The rear caster of a vacuum pump has one wheel, whose bronze bush, 15 mm in bore and 30 mm long, turns on an axle held still in the fork; 200 are needed a year. From the outer face of the first cheek, the two cheeks occupy 0 to 10 mm and 41 to 51 mm, both with 15 mm holes, and the bush lies centred between them. The wheel brings up 700 N, with a push of 286 N when it meets a 3 mm floor step, and the axle has to go in from one side after the wheel is in place.

A 51 mm pin of C45, turned and blackened, fills both cheeks and ends flush with their outer faces.

All three holes are 15 mm, so the fit is made on the pin. Over most of its length it measures 14.94 and slips through the first cheek, the bush and the second cheek. Only the last 9.5 mm have the full 15.05 and press into the first cheek, which stops the pin turning or creeping out. A 0.5 mm taper leads into the thick end, and a 0.5 mm chamfer on the front end finds the holes.

Load and push together make 756 N. On the bush that is 756 / (15 × 30) = 1.7 MPa. Taking the supports at mid-cheek, the bending moment is 378 N × (20.5 − 7.5) mm = 4.9 N·m, or 15 MPa in the 14.94 section, so the steel needs no hardening for strength.

The part in CadQuery (millimetres):

```python
"""Rear axle."""

import cadquery as cq

AXLE_D = 15
AXLE_PLAY = 0.06
PRESS = 0.05
REAR = dict(gap=31, axle=51)


def axle_profile(caster):
    """Slips through one cheek and the bush; its thick end is pressed into the other cheek."""
    run, tight, length = (AXLE_D - AXLE_PLAY) / 2, (AXLE_D + PRESS) / 2, caster["axle"]
    seat = (length - caster["gap"]) / 2
    return [(0, length), (run - 0.5, length), (run, length - 0.5), (run, seat), (tight, seat - 0.5), (tight, 0)]


result = (
    cq.Workplane("XZ")
    .polyline(axle_profile(REAR) + [(0, 0)])
    .close()
    .revolve(360, (0, 0, 0), (0, 1, 0))
)
```
